Carries one microplate, lengthwise or crosswise, and a tube rack under a pipette. Datum: middle of its mounting on a carrier behind; x right, y back, in mm, at the right end of a 184 stroke.

- Carrier: M4 at (±14, ±7), 4 mm dowels at x ±29; its front edge is at y -16.5.
- Behind y -40 it runs in a slot x -223 to 44, 9.4 high above the carrier. The tower's spine closes it at y 17.5.
- The row of tips is centred on y -127 and passes x -157 to 27, relative to the sled.
- Plate 127.76 x 85.48. Room from x -106 to 50.
- Tube rack on top: M3 at x -96.5, y -127 ±51. Its tubes hang down beside the sled, in 6.2 mm holes along x -109.5.
- Two leaf springs, screwed below with M2, each push a plate's corner at 45°: finger 5 wide, leaf 30 long, standing 6.2 into the underside.
- 100 N hand at y -195; 1 kg of labware.
- Wet, wiped with disinfectant; 400 a year.

Two separate nests would need over 210 mm of width, and there is room for 156. The nests therefore cross: pockets of 128.3 x 86 mm, one each way, in a plate 142 mm wide. Each leaves 0.5 mm of play, which the springs take up.

The slot is 267 mm wide and the stroke 184, so at most 83 mm can pass through it. The tongue is 74 mm wide.

The material is 8 mm aluminium, with nests 4 mm deep. At the rear edge of the wider pocket the hand gives 11.1 N m on a floor of 142 x 4 mm with a rim 6.85 mm wide and 8 mm high at each side, about 38 MPa at the rims' tops; at the carrier, 17.9 N m on 74 x 8 mm gives 23 MPa. The springs' deep grooves lie under the full-thickness corners between the nests; only their 3 mm ends pass under the nest floor.

Milling suits the pockets and dowel holes, and anodising resists alcohol and neutral disinfectants, but not bleach or strong alkalis, which the manual must rule out. A 1 mm chamfer leads the plate in, and the nest's corners are relieved for the cutter.

The part in CadQuery (millimetres):

```python
"""Sled. Origin: its left edge, level with the middle of the row of tips, on its underside. The middle of its mounting, the brief's datum, is at (105, 127)."""

import math
import cadquery as cq

PITCH = {2: 0.4, 2.5: 0.45, 3: 0.5, 4: 0.7, 5: 0.8}
CLEARANCE = {2: 2.4, 2.5: 2.9, 3: 3.4, 4: 4.5, 5: 5.5}
COUNTERBORE = {2: 4.3, 3: 6, 4: 7.6, 5: 9.5}
SLIP = 0.03
EDGE = 0.5  # chamfer of milled edges
NEST_SPRING_T = 0.46
ROW_Y = 101
X_RAIL_Y = 228
SLED_X, SLED_W, SLED_FRONT, SLED_BACK, SLED_T = 201, 142, -71, 84, 8
TONGUE_X, TONGUE_BACK = 68, 143.5
NEST_L, NEST_W, NEST_DEPTH, NEST_LEAD = 128.3, 86, 4, 1  # ANSI/SLAS 1-2004 microplate, 127.76 x 85.48
PORTRAIT_X, LANDSCAPE_X = 61, 71
NEST_SPRINGS = [(PORTRAIT_X + NEST_W / 2, NEST_L / 2, 45), (LANDSCAPE_X + NEST_L / 2, -NEST_W / 2, -45)]  # corner, outward
SPRING_HOLE = 9
NEST_LEAF_X = -3.2
NEST_ROOT = (-20.5, -29.7)
SPRING_WAY_W, SPRING_WAYS = 2.6, [(0, -31.2, 3), (-5.4, -25.5, 6.5)]  # start, end and depth
RACK_X = 196.5


def grid(across, along, x=0, y=0):
    return [(x + i * along / 2, y + j * across / 2) for i in (-1, 1) for j in (-1, 1)]


SLED_SCREWS = grid(14, 28, 105, X_RAIL_Y - ROW_Y)
SLED_DOWELS = [(x, X_RAIL_Y - ROW_Y) for x in (76, 134)]
RACK_SCREWS = [(RACK_X - SLED_X + 13, s * 51) for s in (-1, 1)]
NEST_SPRING_SCREWS = [(1.2, y) for y in (NEST_ROOT[0] - 2.3, NEST_ROOT[1] + 2.3)]


def nest():
    """Two crossed nests for a microplate, with relieved corners and a pad at each side of every corner."""
    sprung = [(x, y) for x, y, _ in NEST_SPRINGS]
    plates = [(PORTRAIT_X, NEST_W, NEST_L), (LANDSCAPE_X, NEST_L, NEST_W)]
    pads = [(PORTRAIT_X, 46, NEST_L + 2), (LANDSCAPE_X, NEST_L + 2, 50)]
    reliefs = [p for x, w, h in plates for p in grid(h - 3.4, w - 3.4, x) if min(math.dist(p, q) for q in sprung) > 3]
    floor = cq.Workplane("XY", origin=(0, 0, SLED_T - NEST_DEPTH))

    def at_corner(edge):
        """The pads' and circles' smooth joints lie outside both plates; the corners do not."""
        c = edge.Center()
        return any(abs(c.x - x) < w / 2 + 0.01 and abs(c.y) < h / 2 + 0.01 for x, w, h in plates)

    pocket = floor.pushPoints(reliefs).circle(3).extrude(NEST_DEPTH)
    pocket = pocket.union(floor.pushPoints(sprung).circle(SPRING_HOLE / 2).extrude(NEST_DEPTH))
    for x, w, h in plates:
        pocket = pocket.union(floor.center(x, 0).rect(w, h).extrude(NEST_DEPTH))
    for x, w, h in pads:
        pocket = pocket.union(floor.center(x, 0).rect(w, h).extrude(NEST_DEPTH).edges("|Z").fillet(4))
    return pocket.edges("|Z").filter(at_corner).fillet(1.5)


sled = (
    cq.Workplane("XY")
    .polyline([(0, SLED_FRONT), (SLED_W, SLED_FRONT), (SLED_W, TONGUE_BACK), (TONGUE_X, TONGUE_BACK), (TONGUE_X, SLED_BACK), (0, SLED_BACK)])
    .close()
    .extrude(SLED_T)
    .edges(cq.selectors.NearestToPointSelector((0, SLED_BACK, SLED_T / 2)))
    .fillet(4)
    .edges(cq.selectors.NearestToPointSelector((TONGUE_X, SLED_BACK, SLED_T / 2)))
    .fillet(5)
    .edges("|Z")
    .edges("<Y")
    .fillet(5)
    .edges("|Z")
    .edges(">Y")
    .fillet(3)
    .faces("|Z")
    .edges()
    .chamfer(EDGE)
)

sled = sled.cut(nest())
sled = sled.newObject(sled.faces(">Z").val().innerWires()).edges().chamfer(NEST_LEAD)

# Grooves in the sled's underside, in which the nest springs' leaves stand, and the taps for the springs' feet
wall = NEST_LEAF_X - NEST_SPRING_T / 2
for x, y, turn in NEST_SPRINGS:
    spring = cq.Workplane("XY", origin=(x, y, 0)).transformed(rotate=(0, 0, turn))
    sled = sled.cut(spring.circle(SPRING_HOLE / 2).extrude(SLED_T - NEST_DEPTH))
    for start, end, depth in SPRING_WAYS:
        way = spring.center(wall + SPRING_WAY_W / 2, (start + end) / 2).slot2D(start - end, SPRING_WAY_W, 90)
        sled = sled.cut(way.extrude(depth))
    for d, depth in ((2, 4.5), (2 - PITCH[2], 4.5 + 3 * PITCH[2])):
        sled = sled.cut(spring.pushPoints(NEST_SPRING_SCREWS).circle(d / 2).extrude(depth))

sled = (
    sled.faces(">Z")
    .workplane(origin=(0, 0, SLED_T))
    .pushPoints(SLED_SCREWS)
    .cboreHole(CLEARANCE[4], COUNTERBORE[4], 4.5)
    .faces(">Z")
    .workplane(origin=(0, 0, SLED_T))
    .pushPoints(SLED_DOWELS)
    .hole(4 + SLIP)
    .faces(">Z")
    .workplane(origin=(0, 0, SLED_T))
    .pushPoints(RACK_SCREWS)
    .hole(3)
)

result = sled
```
